- Closes the gear case of a robot cleaner's roller drive and holds the outer ends of its shafts.
- Datum: the motor axis at the inner face of the case's floor; x runs along the gear row, z outward.
- Case rim at z = 11.6, a band round circles of radius 14.3, 15.1, 14.5 and 11.6 at x = 0, 15, 30.6 and 49.2.
- Screw bosses for 2.2 mm screws at (−11, 0), (40.5, 12.2) and (23.2, −13.2).
- Fixed 2 mm pins at x = 15 and 30.6, ending at z = 13; their gears end at z = 10.5.
- Output gear of PA6 at x = 49.2, with a 6 mm journal from z = 11.3 to 13.6, at 1,170 rpm.
- Loads: journal 5 N running, 14 N at peak; the pin at 30.6 up to 30 N.
- Next module at z = 16.4. Greased inside, dusty outside.
- 100,000 a year.

The output journal turns in this cover, so the material is chosen as a bearing. Acetal against a PA6 journal, with grease, saves a second ball bearing. Running pressure is 5 N / (6 × 2 mm) = 0.4 MPa at 0.37 m/s, which needs the grease. The hole is 6.2 mm, for about 0.2 of clearance.

The plate is 2 mm thick and follows the case's rim. Two bosses of 4.4 mm reach in to z = 10.7, which leaves the gears 0.2 mm at this end and, with as much at the case's floor, 0.4 mm of float; they take the pins 2.3 mm deep. The lead-in and the pin's own chamfer take 0.5 mm of that, so at 30 N the pin presses with 30 / (2 × 1.8) = 8.3 MPa, harmless to acetal.

One pin socket is round and the other a slot 0.3 mm longer, pointing at the first, so shrinkage between them does not jam the cover. Both have a lead-in, as the two pins must be found blind. With screw heads on, it ends at z = 15.4.

CAD program (build123d, mm):

```python
"""Roller gear cover."""

import math
from build123d import *

def polar(radius, angle, centre=(0, 0)):
    return centre[0] + radius * math.cos(math.radians(angle)), centre[1] + radius * math.sin(math.radians(angle))


THIN = 2.0
DRAFT = 0.5
SMALL_CLEAR = 2.4
SMALL_BOSS = 4.4
PINION, FIRST_WHEEL = (0.5, 12, 0.3), (0.5, 48, -0.3)
FIRST_PINION = (0.6, 14, 0.3)
IDLER = (0.6, 38, -0.3)
ROLLER_GEAR = (0.6, 24, 0.3)
ROLLER_TRAIN = [(PINION, FIRST_WHEEL), (FIRST_PINION, IDLER), (IDLER, ROLLER_GEAR)]
GEAR_HIGH = 10.5
GEAR_ROOM = 11.6
GEAR_PIN = 2


def centres(train, headings=(0, 0, 0)):
    """The axes of a gear train, from the motor's on."""
    spots = [(0, 0)]
    for (driver, driven), heading in zip(train, headings):
        spots.append(polar(driver[0] * (driver[1] + driven[1]) / 2, heading, spots[-1]))
    return spots


ROLLER_AXES = centres(ROLLER_TRAIN)
DRIVE_SCREWS = [(-11, 0), (40.5, 12.2), (23.2, -13.2)]


def disc(diameter, at=(0, 0)):
    with BuildSketch() as sketch:
        with Locations(at):
            Circle(diameter / 2)
    return sketch.sketch


def oval(at, size, play=0):
    with BuildSketch() as sketch:
        with Locations(at):
            SlotOverall(size[0] + play, size[1] + play)
    return sketch.sketch


def hull(circles, grow=0):
    """The outline of a band laid round circles (x, y, radius), listed anticlockwise."""
    rings = [((x, y), r + grow) for x, y, r in circles]
    pairs = list(zip(rings, rings[1:] + rings[:1]))
    normals = [math.degrees(math.atan2(b[1] - a[1], b[0] - a[0]) - math.acos((ra - rb) / math.dist(a, b))) for (a, ra), (b, rb) in pairs]
    with BuildSketch() as sketch:
        with BuildLine():
            for k, ((a, ra), (b, rb)) in enumerate(pairs):
                CenterArc(a, ra, normals[k - 1], (normals[k] - normals[k - 1]) % 360)
                Line(polar(ra, normals[k], a), polar(rb, normals[k], b))
        make_face()
    return sketch.sketch


def profile(points):
    """A closed section; a point (x, y, "arc") is the middle of an arc between its neighbours."""
    edges = [Edge.make_three_point_arc(before, point[:2], after) if len(point) == 3 else Edge.make_line(point, after)
             for before, point, after in zip(points[-1:] + points[:-1], points, points[1:] + points[:1]) if len(after) == 2]
    with BuildSketch() as sketch:
        add(Face(Wire(edges)))
    return sketch.sketch


def spun(points, seam=-90):
    """A section (radius, z) revolved about z."""
    with BuildPart() as part:
        revolve(Plane.XZ.rotated((0, 0, seam)) * profile(points), Axis.Z)
    return part.part


def prism(outline, z0, z1, taper=DRAFT):
    """An outline drawn at z0 and extruded to z1; it narrows by the taper on its way."""
    way = (0, 0, 1 if z1 > z0 else -1)
    with BuildPart() as part:
        extrude(Pos(0, 0, z0) * outline, amount=abs(z1 - z0), dir=way)
        if taper:
            draft([face for face in part.faces() if abs(face.normal_at().Z) < 0.5], Plane((0, 0, z0), z_dir=way), taper)
    return part.part


def prisms(outlines, z0, z1, taper=DRAFT):
    return [prism(face, z0, z1, taper) for outline in (outlines if isinstance(outlines, list) else [outlines]) for face in outline.faces()]


def pad(outlines, z0, z1, taper=DRAFT):
    add(prisms(outlines, z0, z1, taper))


def pocket(outlines, z0, z1, taper=DRAFT):
    add(prisms(outlines, z0, z1, taper), mode=Mode.SUBTRACT)


def holes(spots, diameter, z0, z1, taper=0):
    pocket([disc(diameter, at) for at in spots], z0, z1, taper)


def lead_in(at, diameter, z, way, size=0.3):
    """A chamfer at the mouth of a hole that runs from z upward (way = 1) or downward."""
    r = diameter / 2
    add(Pos(*at) * spun([(0, z), (r + size, z), (r - 0.1, z + way * (size + 0.1)), (0, z + way * (size + 0.1))]), mode=Mode.SUBTRACT)


def pin_sockets(spots, mouth, bottom):
    """Take the free ends of two pins: a hole, and a slot that points at it."""
    (x0, y0), (x1, y1) = spots
    slot = Pos(x1, y1) * Rot(0, 0, math.degrees(math.atan2(y1 - y0, x1 - x0))) * oval((0, 0), (GEAR_PIN + 0.3, GEAR_PIN), 0.05)
    pocket([disc(GEAR_PIN + 0.05, spots[0]), slot], mouth, bottom, 0)
    for at in spots:
        lead_in(at, GEAR_PIN + 0.05, mouth, math.copysign(1, bottom - mouth))


def gear_cover(circles, screws, pins):
    with BuildPart() as part:
        pad([hull(circles, -0.2), *(disc(SMALL_BOSS + 0.6, at) for at in screws)], GEAR_ROOM, GEAR_ROOM + THIN, 0)
        pad([disc(4.4, at) for at in pins], GEAR_HIGH + 0.2, GEAR_ROOM + THIN + 0.6, 0)
        pin_sockets(pins, GEAR_HIGH + 0.2, GEAR_ROOM + 1.6)
        holes(screws, SMALL_CLEAR, GEAR_ROOM, GEAR_ROOM + THIN)
    return part.part


DRIVE_CIRCLES = [(0, 0, 14.5), (ROLLER_AXES[1][0], 0, 15.3), (ROLLER_AXES[2][0], 0, 14.7), (ROLLER_AXES[3][0], 0, 11.8), (ROLLER_AXES[2][0], 0, 14.7), (ROLLER_AXES[1][0], 0, 15.3)]

with BuildPart() as part:
    add(gear_cover(DRIVE_CIRCLES, DRIVE_SCREWS, ROLLER_AXES[1:3]))
    holes([ROLLER_AXES[-1]], 6.2, GEAR_ROOM, GEAR_ROOM + THIN)

result = part.part
```
